Between a robot's wrist and its gripper we need a carrier that sets the gripper 35 mm ahead of the wrist's roll axis. The wrist shaft ends in a 60 mm flange with four M5 threads on a 44 mm circle, at 45 degrees. The gripper's palm is a bent channel with a flat back, 116 mm wide and 68 mm from front to rear. It takes two M5 bolts 44 mm either side of its middle and 21 mm ahead of it, and the wrist's two front screws pass through it too. Its four 8 mm holes, 20 and 46 mm either side of the middle and 4 mm ahead of it, go on through the carrier. The jaws grip 220 mm beyond this part. A slip clutch at the elbow limits the force on them to 200 N along the robot, but nothing slips when the robot pushes them sideways, with up to 530 N. As the wrist rolls, that force too can bend this part forward or backward. It works outdoors; 100 are needed a year.

The offset means that the palm covers only half of the wrist's flange, so something stiffer has to reach back over the rest. A flat plate does it: 6061-T6, 6 mm thick, laser-cut, tumbled and anodised.

It is as wide as the palm, 116, and flush with its front edge. At the rear it runs to 68 mm behind the palm's middle. The flange ends at 35 + 30 = 65, so it is supported all over. Four M5 screws hold the flange, two of them through the palm as well, and two bolts near the front corners hold the palm. The two rear screws are 12 mm long, so that they fill the flange's 6 mm of thread.

With the wrist rolled a quarter turn, the jaws' 530 N at 220 mm bend the plate with 117 N m. The weakest section is the row of four 8 mm holes, where 84 mm of width is left. Without help from the palm, a plate 5 mm thick would see 117,000 / (84 x 5² / 6) = 334 MPa there. The alloy yields at about 275, so it would be overloaded by a fifth. At 6 mm the stress is 117,000 / (84 x 6² / 6) = 232 MPa, which holds.

The model, in build123d:

```python
"""Palm plate."""

import math
from build123d import *

DOWN = (Align.CENTER, Align.CENTER, Align.MAX)
CLEAR = {3: 3.4, 4: 4.5, 5: 5.5, 6: 6.6, 8: 9}  # ISO 273 clearance holes
WRIST_PCD = 44
PALM = (116, 68, 77)
PALM_Y = 35
PALM_REAR = -68
PALM_BOLTS = [(-44, 21), (44, 21)]
PALM_PLATE_T, PALM_HOLES = 6, [(x, 4) for x in (-46, -20, 20, 46)]


def polar(r, degrees):
    return r * math.cos(math.radians(degrees)), r * math.sin(math.radians(degrees))


def bolt_circle(d, count=4, start=45):
    return [polar(d / 2, start + k * 360 / count) for k in range(count)]


def outline(corners):
    """A flat shape through corners (x, y) or (x, y, radius)."""
    with BuildSketch(mode=Mode.PRIVATE) as shape:
        with BuildLine():
            Polyline(*[c[:2] for c in corners], close=True)
        make_face()
        for x, y, *radius in corners:
            if radius:
                fillet(shape.vertices().sort_by_distance((x, y, 0))[0], radius[0])
    return shape.sketch


def oblong(x0, x1, y0, y1, *radius):
    return outline([(x0, y0, *radius), (x1, y0, *radius), (x1, y1, *radius), (x0, y1, *radius)])


def drill(plane, points, d, depth=None):
    """Holes square to a plane: right through, or from the plane to a depth behind it."""
    with Locations(*[plane.location * Pos(*p) for p in points]):
        Cylinder(d / 2, depth or 2000, align=DOWN if depth else Align.CENTER, mode=Mode.SUBTRACT)


def wrist_screws():
    return [(x, y - PALM_Y) for x, y in bolt_circle(WRIST_PCD)]


with BuildPart() as plate:
    extrude(oblong(-PALM[0] / 2, PALM[0] / 2, PALM_REAR, PALM[1] / 2, 3), PALM_PLATE_T)
    drill(Plane.XY, wrist_screws() + PALM_BOLTS, CLEAR[5])
    drill(Plane.XY, PALM_HOLES, 8)

result = plate.part
```
